An underwater vehicle of 1,500 kg rests on a shore stand, on two parallel rails that share its weight equally.

- Each rail is welded onto two upright posts of 50 mm square tube, 2,090 mm apart on centres.
- Cross tubes of the same size meet its inner side at both posts.
- The vehicle touches it through a rubber pad at five cross bars: 200, 740, 1,160, 1,580 and 2,000 mm behind the front post's centre.
- The vehicle is far stiffer than any likely rail, so the end bars will carry most of the load. Even so, an equal share on all five must not bend the rail for good.
- People work underneath, so nothing may stand between the posts.
- Wet decks and salt spray. Four rails a year.

Each rail carries 7.4 kN. Shared equally by five bars, that makes 1.86 kN m near the middle. Square tube of 50 x 50 x 4 mm has a section modulus of about 10,000 mm³, so it bears 187 MPa. That is just inside the 205 MPa yield of 304. A 3 mm wall would reach 237 MPa and stay bent.

In use the stress is far lower. The rail would sag by some 17 mm under the equal load, and the stiff vehicle won't follow it. Its weight then moves to the end bars, close to the posts, and the stress falls to about 70 MPa.

I saw the tube to 2,140 mm, so its ends finish flush with the outer faces of the posts. With the same 50 mm width as posts and cross tubes, the sides finish flush. Two walls of each post and cross tube then land on the rail's corners, which are rounded to 5 mm, so the welder must fill a groove there. The other two walls meet flat faces. Stainless needs no paint, which the welds and the salt would soon spoil. But 304 stains and pits in salt spray, first at the welds, so these are pickled, and the stand is rinsed with fresh water after use.

The part in build123d (millimetres):

```python
"""Stand top rail, built on end: z runs aft along it from its front end, which lies 25 mm ahead of the front post's centre."""

from build123d import *

AXIS_Z = 1500  # height of the hulls' axes on the stand
BODY_R = 325
HULL_X = 400
BELLY_STRAP = (2 * HULL_X, 40, 6)
STAND_TUBE, STAND_WALL, STAND_X, STAND_PAD = 50, 4, 275, 5
STAND_BASE_Y, STAND_POST_Y = (760, 3150), (860, 2950)
STAND_TOP = AXIS_Z - BODY_R - BELLY_STRAP[2] - STAND_PAD
STAND_RAIL_LEN = STAND_POST_Y[1] - STAND_POST_Y[0] + STAND_TUBE
STAND_LENGTHS = {"base rail": STAND_BASE_Y[1] - STAND_BASE_Y[0], "top rail": STAND_RAIL_LEN, "cross tube": 2 * STAND_X - STAND_TUBE, "post": STAND_TOP - 2 * STAND_TUBE}
length = STAND_LENGTHS["top rail"]

with BuildPart() as part:
    with BuildSketch():
        RectangleRounded(STAND_TUBE, STAND_TUBE, STAND_WALL + 1)
        RectangleRounded(STAND_TUBE - 2 * STAND_WALL, STAND_TUBE - 2 * STAND_WALL, 1, mode=Mode.SUBTRACT)
    extrude(amount=length)

result = part.part
```
